- Fixes a porcelain bushing in a transformer's top plate: screws on from inside, bears on the plate and pulls the porcelain down.
- Datum: the plate's inner face. Hole 71.2 mm; flat clear circle 105 mm. The gasket on the far side bears at 76 to 92 mm diameter.
- Porcelain thread: right-hand, pitch 10, crest 66, core 58, two turns ending 21 to 23 below datum. The load flank is 35 degrees from the plate's plane. One groove, about 13 wide, interrupts it.
- It must first pass a plain shank of 55 mm. Fired sizes scatter by 3%.
- Pull 6 kN, reached at about 65 N m with a hand tool from below.
- The complete bushing must stay light: under 0.2 kg for this piece.
- Oil up to 95 °C.
- 20,000 a year.

A solid ring nut would weigh about 0.5 kg and would need a close thread that fired porcelain cannot offer. A stamping from 1.52 mm C45 strip weighs under 0.1 kg. It is cut and formed soft, then hardened, because the fingers' roots are highly stressed.

Eight fingers slope inward and down as struts, each with 750 N of the axial pull. Their tips lie on a 62 mm circle, 2 mm inside the crest, and still 1 mm on porcelain fired small. Each reaches 1.25 mm less deep than the last, from 17 to 8.25, so together they follow the 10 mm pitch. If one falls in the groove, seven hold.

The land bears at about 84 mm diameter, opposite the gasket. The slots have round ends and stop below the bend, so the ring's inner bend runs unbroken. Four tabs, 27.5 wide and 14 high, take the tool; reliefs beside them let them bend cleanly.

The part in CadQuery (millimetres):

```python
"""Grip nut."""

from math import atan2, cos, degrees, pi, radians, sin, sqrt, tan
import cadquery as cq

PITCH = 10
FLANK = 35
GRIP_D = 92
STRIP_T, BEND_R = 1.52, 2.3
BEND_OUT_R = BEND_R + STRIP_T
LAND_IN_R, LAND_OUT_R = 41.5, GRIP_D / 2 - BEND_OUT_R
LAND_MID_R = (LAND_IN_R + LAND_OUT_R) / 2
TABS, TAB_W, TAB_H = 4, 27.5, 14
LIP_H, RELIEF_W, RELIEF_AT = 2.5, 4, 43
FINGERS, FIRST_FINGER_AT = 8, 45
FINGER_TIP_D, FIRST_FINGER_H = 62, 17  # all tips on one diameter and one helix
SLOT_W, SLOT_SLOPE, SLOT_OPENING = 3.5, 54, 12
SLOT_DROP = 3  # all slots end below the bend, so that the ring is a channel all round
FINGER_STEP, LEAD_ANGLE = 360 / FINGERS, degrees(atan2(PITCH, pi * FINGER_TIP_D))


def turned(body, angle):
    """The body, turned about the nut's axis."""
    return body.rotate((0, 0, 0), (0, 0, 1), angle)


def finger_form(n):
    """Depth, bend angle and straight length of finger n: the tips rise on the thread's helix."""
    depth = FIRST_FINGER_H - n * PITCH / FINGERS
    inward, down = LAND_IN_R - FINGER_TIP_D / 2, depth - BEND_OUT_R
    length = sqrt(inward ** 2 + down ** 2 - BEND_OUT_R ** 2)
    return depth, degrees(atan2(down, inward) + atan2(BEND_OUT_R, length)), length


def strip_section(radius, bend, leg):
    """The strip from the middle of the land to this radius, bent down (inward if positive), then straight."""
    def on_bend(r, angle):
        a = radians(90 + angle)
        return radius + r * cos(a), -BEND_OUT_R + r * sin(a)

    heading = 180 + bend if bend > 0 else bend
    return (
        cq.Workplane("XZ")
        .moveTo(LAND_MID_R, 0)
        .lineTo(radius, 0)
        .threePointArc(on_bend(BEND_OUT_R, bend / 2), on_bend(BEND_OUT_R, bend))
        .polarLine(leg, heading)
        .polarLine(STRIP_T, 270 + bend)
        .lineTo(*on_bend(BEND_R, bend))
        .threePointArc(on_bend(BEND_R, bend / 2), (radius, -STRIP_T))
        .lineTo(LAND_MID_R, -STRIP_T)
        .close()
    )


def finger_slot():
    """The room between two fingers, on +x: round at the root, it opens as the fingers go down."""
    run = FIRST_FINGER_H + BEND_OUT_R
    mouth = SLOT_W / 2 + (run - SLOT_DROP) * tan(radians(SLOT_OPENING))
    return (
        cq.Workplane("XY", origin=(LAND_IN_R, 0, -BEND_OUT_R))
        .transformed(rotate=(0, -SLOT_SLOPE, 0))
        .moveTo(-SLOT_DROP, SLOT_W / 2)
        .lineTo(-run, mouth)
        .lineTo(-run, -mouth)
        .lineTo(-SLOT_DROP, -SLOT_W / 2)
        .tangentArcPoint((-SLOT_DROP, SLOT_W / 2), relative=False)
        .close()
        .extrude(2 * BEND_OUT_R, both=True)
    )


def tip_seat(n):
    """What lies below the tip of finger n, which follows the thread's lead and bears flat on its flank."""
    flank = [(r, (FINGER_TIP_D / 2 - r) * tan(radians(FLANK))) for r in (FINGER_TIP_D / 2 - 0.5, GRIP_D / 2)]
    seat = (
        cq.Workplane("XZ")
        .polyline([(0, flank[0][1]), *flank, (GRIP_D / 2, -FIRST_FINGER_H), (0, -FIRST_FINGER_H)])
        .close()
        .revolve(360, (0, 0, 0), (0, 1, 0))
    )
    return turned(seat, 180).rotate((0, 0, 0), (1, 0, 0), LEAD_ANGLE).translate((0, 0, -finger_form(n)[0]))


def grip_finger(n):
    """Finger n with its share of the land, in its place round the axis."""
    _, angle, length = finger_form(n)
    section, slot, seat = strip_section(LAND_IN_R, angle, length + 1), finger_slot(), tip_seat(n)
    finger = turned(section.revolve(FINGER_STEP, (0, 0, 0), (0, 1, 0)), -FINGER_STEP / 2)
    for side in (-1, 1):
        finger = finger.cut(turned(slot, side * FINGER_STEP / 2))
    return turned(finger.cut(seat), FIRST_FINGER_AT + n * FINGER_STEP)


skirt = strip_section(LAND_OUT_R, -90, TAB_H - BEND_OUT_R)
nut = skirt.revolve(360, (0, 0, 0), (0, 1, 0))

# Reliefs beside the tabs that take the tool
reliefs = (
    cq.Workplane("XY")
    .pushPoints([(RELIEF_AT + RELIEF_W / 2, side * (TAB_W + RELIEF_W) / 2) for side in (-1, 1)])
    .slot2D(2 * RELIEF_W, RELIEF_W)
    .extrude(-TAB_H)
)
for i in range(TABS):
    nut = nut.cut(turned(reliefs, i * 360 / TABS))

# Between the tabs the skirt is only a lip
between_tabs = (
    cq.Workplane("XY", origin=(0, 0, -LIP_H))
    .circle(GRIP_D)
    .polarArray(GRIP_D / 2, 0, 360, TABS)
    .rect(TAB_W, TAB_W + RELIEF_W)
    .extrude(-TAB_H)
)
nut = nut.cut(between_tabs)

for n in range(FINGERS):
    nut = nut.union(grip_finger(n))

result = nut
```
